A flexible sliding door of upright 6 mm slats needs a leading edge that a finger can push or draw with 15 N. It stands between two boards 332 mm apart, and is guided at both ends by grooves 7.2 mm wide and 9 mm deep that also run round a 209 mm radius. The door stands on the lower groove's floor and needs about 2 mm of clearance at the top. The backs of slats and strip share one plane, 19 mm inside the cabinet's rim, which nothing may pass. A sheet of canvas, 0.5 mm thick and 320 mm high, is glued to these backs as the door's hinge; on the strip it covers the 22 mm next to the first slat. Two mirrored doors meet at the cabinet's middle, where an uncut land blocks each groove for 12 mm on either side. The joint to the next slat must bend back a few degrees while the door is fed in. Two thousand are needed a year.

A finger grip needs more depth than a 6 mm slat has, so the strip is beech, 40 mm wide and 14 mm thick. Its face stays 5 mm inside the rim.

Only its ends have to fit the grooves. There it is routed down to tongues 6 mm thick and 10.5 mm long, which makes it 348 mm long overall with 2 mm of clearance at the top. The thick body clears the lower board by 1.5 mm and the upper by 3.5 mm. That unevenness is the price of standing the door on the groove's floor.

The tongues start 12 mm back from the leading edge, so they reach the land just as the two strips meet. The grip is 120 mm long, 20 mm wide and 9 mm deep, with a 4 mm radius round its floor and 5 mm of wood behind it. The flanks lean 2.5° to let the joint bend back. The back stays bare for glue.

CAD program (FreeCAD, mm):

```python
"""Lead strip."""

import math
import FreeCAD as App
import Part
from FreeCAD import Vector

HEIGHT = 579
BOARD = 18
UNDERSIDE = 211
FLOOR, CEILING = UNDERSIDE + BOARD, HEIGHT - BOARD
INSIDE = CEILING - FLOOR
TRACK_DEEP = 9
STOP_L = 24
SLAT_T = 6
BEVEL_W = 1.5
FLANK_LEAN = 2.5  # degrees: the slats butt, and bend back just enough for the door to be fed in
END_PLAY = 2  # keeps the doors free under a loaded top
SLAT_L = INSIDE + 2 * TRACK_DEEP - END_PLAY
LEAD_W, LEAD_T, TONGUE = 40, 14, 10.5
GRIP_L, GRIP_W, GRIP_DEEP, GRIP_R = 120, 20, 9, 4


def bevelled(width, thickness, bevel_deep):
    """Section of a door stave, with its back on y = 0."""
    flank = thickness - bevel_deep
    x = width / 2 - flank * math.tan(math.radians(FLANK_LEAN))
    side = [(width / 2, 0), (x, flank), (x - BEVEL_W, thickness)]
    return side + [(-u, v) for u, v in reversed(side)]


def stave(section, length):
    """Solid of the given section, centred on z = 0."""
    points = [Vector(x, y, -length / 2) for x, y in section]
    face = Part.Face(Part.makePolygon(points + points[:1]))
    return face.extrude(Vector(0, 0, length))


LEAD_SECTION = bevelled(LEAD_W, LEAD_T, BEVEL_W)

strip = stave(LEAD_SECTION, SLAT_L - 2 * TONGUE)

# tongues, set back to meet the centre stops
tongues = stave(LEAD_SECTION, SLAT_L).common(
    Part.makeBox(
        LEAD_W, SLAT_T, SLAT_L, Vector((STOP_L - LEAD_W) / 2, 0, -SLAT_L / 2)
    )
)

# finger grip
r = GRIP_W / 2
z = GRIP_L / 2 - r
a, b = Vector(r, LEAD_T, -z), Vector(r, LEAD_T, z)
c, d = Vector(-r, LEAD_T, z), Vector(-r, LEAD_T, -z)
outline = [
    Part.LineSegment(a, b),
    Part.Arc(b, Vector(0, LEAD_T, z + r), c),
    Part.LineSegment(c, d),
    Part.Arc(d, Vector(0, LEAD_T, -z - r), a),
]
slot = Part.Face(Part.Wire([curve.toShape() for curve in outline]))
grip = slot.extrude(Vector(0, -GRIP_DEEP, 0))
bottom = min(grip.Faces, key=lambda face: face.CenterOfMass.y)
grip = grip.makeFillet(GRIP_R, bottom.Edges)

result = strip.fuse(tongues).removeSplitter().cut(grip)
Part.show(result)
```
